Oil vapour that strays into a vacuum pump's outlet has to condense on the outlet pot's wall. Two water rings cool the pot; this job is the upper one.

Datum: the pot's vertical axis and the ground. Angles run anticlockwise, seen from above, from the side away from the pump.

- Pot: steel tube, 165 outside.
- Water comes in at −93° through a boss that faces outward at height 357. The boss is 20 across, with a spigot 13.9 across and 1.5 long. Its hose has an 8 mm bore.
- Water leaves downwards at −54° into an upright riser that lies against the pot and ends at height 346. The riser is 10 deep and 22 wide, with a passage of 7 × 19.
- Flat caps close any open end.

The water must go the long way round between the two. Design for 450 L/h, inhibited, at 4 bar. Sixty a year.

To make the water go the long way round, the ring is left open. It covers 338°, with the gap between inlet and riser, so water entering near one end has to travel 321° to leave at the other.

I bend it from rectangular S235 tube, 10 deep, 22 high and 1.5 thick. It matches the riser's depth, and its flat lies against the pot. The mean radius is 87.5, nearly nine times the depth across which it bends, which the tube bender manages easily. At 4 bar the 19 mm inner flat sees 0.5 × 0.4 × 19² ÷ 1.5² = 32 MPa.

The inlet is a 14 mm hole in the outer wall, and the boss's spigot fills the wall without standing into the flow.

A round hole into the riser can't exceed its 7 mm passage. I put two of 6.5 side by side in the bottom wall. Together they open 66 mm², more than the hose's 50 mm².

The model, in CadQuery:

```python
"""Upper band. Origin on the pot's axis at height 357, z up; x points to the band's first end, which lies at -62 degrees on the pot."""

from math import cos, radians, sin
import cadquery as cq

CHANNEL_W = 10
CHANNEL_H = 22
CHANNEL_T = 1.5
CHANNEL_R = 2
SPIGOT_D = 14
POT_D = 165
BAND_R, BAND_FROM, BAND_ARC, BAND_BOSS = POT_D / 2 + CHANNEL_W / 2, -62, 338, -93
RISER_AT = -54
RISER_HOLE = 6.5


def polar(r, angle, *z):
    return (r * cos(radians(angle)), r * sin(radians(angle)), *z)


def radial(angle, r, z):
    """A plane whose normal points outward and whose x points down."""
    return cq.Plane(origin=polar(r, angle, z), xDir=(0, 0, -1), normal=polar(1, angle, 0))


RISER_HOLES = [polar(BAND_R, RISER_AT - BAND_FROM + a) for a in (-3, 3)]


def band(width, height, radius):
    profile = cq.Sketch().rect(width, height).vertices().fillet(radius)
    return (
        cq.Workplane("XZ", origin=(BAND_R, 0, 0))
        .placeSketch(profile)
        .revolve(BAND_ARC, (-BAND_R, 0, 0), (-BAND_R, 1, 0))
    )


riser_side = -1

channel = band(CHANNEL_W, CHANNEL_H, CHANNEL_R).cut(
    band(CHANNEL_W - 2 * CHANNEL_T, CHANNEL_H - 2 * CHANNEL_T, CHANNEL_R - CHANNEL_T)
)

spigot_hole = (
    cq.Workplane(radial(BAND_BOSS - BAND_FROM, BAND_R, 0))
    .circle(SPIGOT_D / 2)
    .extrude(CHANNEL_W)
)

riser_holes = (
    cq.Workplane("XY", origin=(0, 0, riser_side * CHANNEL_H / 2))
    .pushPoints(RISER_HOLES)
    .circle(RISER_HOLE / 2)
    .extrude(3, both=True)
)

result = channel.cut(spigot_hole).cut(riser_holes)
```
